The base plate of a solder wire feeder on a robot's fast carriage. Each robot has a left feeder and its mirror image on the right; 600 plates a year. Datum: motor axis; (x,z) in mm, x outward, z up.

- Motor, behind: pilot 22, M3 screws from the front on a 31 square.
- Posts, behind: M5 screws from the front (−60,−83) (−60,105).
- Fixed by screws from behind: spool spindle M5 (−7,103); wire outlet M3 (4,−35) (16,−35); wire sensor M3 (4,43) (16,43), with its 3 mm lead through (10,43).
- Screwed into the plate: lever pivot M4 (18,26), 45 N sideways; spring holder M3 (−50.5,−2) (−50.5,34); guard M3 (−62,−36) (−11,−36) (−62,46) (−11,46), 5 mm studs; cable clips M3 (−63,−65) (−63,85).
- The feeder weighs 1.5 kg and is stopped at 71 m/s².

Every neighbour bolts flat against the front or the back, so a plain plate is enough. It is 92 × 207 mm, which leaves at least 5 mm from any hole's centre to the edge.

Mass rides on the fast carriage. In 6061-T6 at 6 mm the plate weighs 0.30 kg; steel of the same size would weigh 0.9 kg. The 6 mm also gives the guard's 5 mm studs full thread.

The two feeders are mirror images, but the plate needn't be made in two versions. Every hole goes straight through, with no counterbore or countersink, so the same plate is turned over for the other side. Threads work from either face.

It is milled from plate in one clamping, so the motor's 22.1 mm bore and the lever's pivot keep their distance, which sets how the feed wheels meet. The corners have a 2 mm radius.

The part in build123d (millimetres):

```python
"""Feeder plate. Lies flat, x outward and y up (the brief's z); the motor's axis is at (139, 690)."""

import math
from build123d import *

UP = (0, 0, 1)
SIDES = (-1, 1)
CLEARANCE = {3: 3.4, 4: 4.5, 5: 5.5, 6: 6.6, 8: 9, 10: 11}
NEMA17 = (42.3, 31, 22, 5)
FEEDER_A = (70, 162)
FEEDER_Z = (600, 807)
FEEDER_T = 6
POST_A = 79
POST_ZS = (607, 795)
WIRE_A = 149
WHEEL_Z = 690
GEAR_M = 1
GEAR_TEETH = 20
WHEEL_PITCH = GEAR_M * GEAR_TEETH
BLADE_A, PINCH_A = WIRE_A - WHEEL_PITCH / 2, WIRE_A + WHEEL_PITCH / 2
PIVOT_Z = 716
PIVOT_A = PINCH_A - 2
YOKE_A = (84, 93, 108)
YOKE_SCREW_ZS = (688, 724)
GUIDE_Z = 655
GUIDE_SCREW_A = 6
SENSOR_Z = 733
GUARD_POSTS = [(a, z) for a in (77, 128) for z in (654, 736)]
SPINDLE_AT = (132, 793)
CLIP_A = 76
CLIP_ZS = (625, 775)
ON_BASE = (Align.CENTER, Align.CENTER, Align.MIN)


def holes(points, way, d, depth, point=False, mouth=0):
    """Holes from points along way; point: they end in the drill's cone; mouth: diameter of a 90 degree countersink."""
    with Locations(*[Plane(p, z_dir=way) for p in points]):
        Cylinder(d / 2, depth, align=ON_BASE, mode=Mode.SUBTRACT)
        if mouth:
            Cone(mouth / 2, d / 2, (mouth - d) / 2, align=ON_BASE, mode=Mode.SUBTRACT)
        if point:
            with Locations((0, 0, depth)):
                Cone(d / 2, 0, d / 2 / math.tan(math.radians(70)), align=ON_BASE, mode=Mode.SUBTRACT)


def level(points, z):
    return [(x, y, z) for x, y in points]


def square(pitch, at=(0, 0)):
    return [(at[0] + x * pitch / 2, at[1] + y * pitch / 2) for x in SIDES for y in SIDES]


def guide_holes():
    return [(WIRE_A + s * GUIDE_SCREW_A, z) for z in (GUIDE_Z, SENSOR_Z) for s in SIDES]


def yoke_holes():
    return [((YOKE_A[0] + YOKE_A[1]) / 2, z) for z in YOKE_SCREW_ZS]


motor = (BLADE_A, WHEEL_Z)
with BuildPart() as plate:
    with BuildSketch():
        with Locations((sum(FEEDER_A) / 2, sum(FEEDER_Z) / 2)):
            RectangleRounded(FEEDER_A[1] - FEEDER_A[0], FEEDER_Z[1] - FEEDER_Z[0], 2)
    extrude(amount=FEEDER_T)
    holes([(*motor, 0)], UP, NEMA17[2] + 0.1, FEEDER_T)
    holes(level(square(NEMA17[1], motor) + guide_holes(), 0), UP, CLEARANCE[3], FEEDER_T)
    holes(level([(POST_A, z) for z in POST_ZS] + [SPINDLE_AT], 0), UP, CLEARANCE[5], FEEDER_T)
    holes(level(GUARD_POSTS + yoke_holes() + [(CLIP_A, z) for z in CLIP_ZS], 0), UP, 3, FEEDER_T)
    holes([(PIVOT_A, PIVOT_Z, 0)], UP, 4, FEEDER_T)
    holes([(WIRE_A, SENSOR_Z, 0)], UP, 4.5, FEEDER_T)

result = plate.part
```
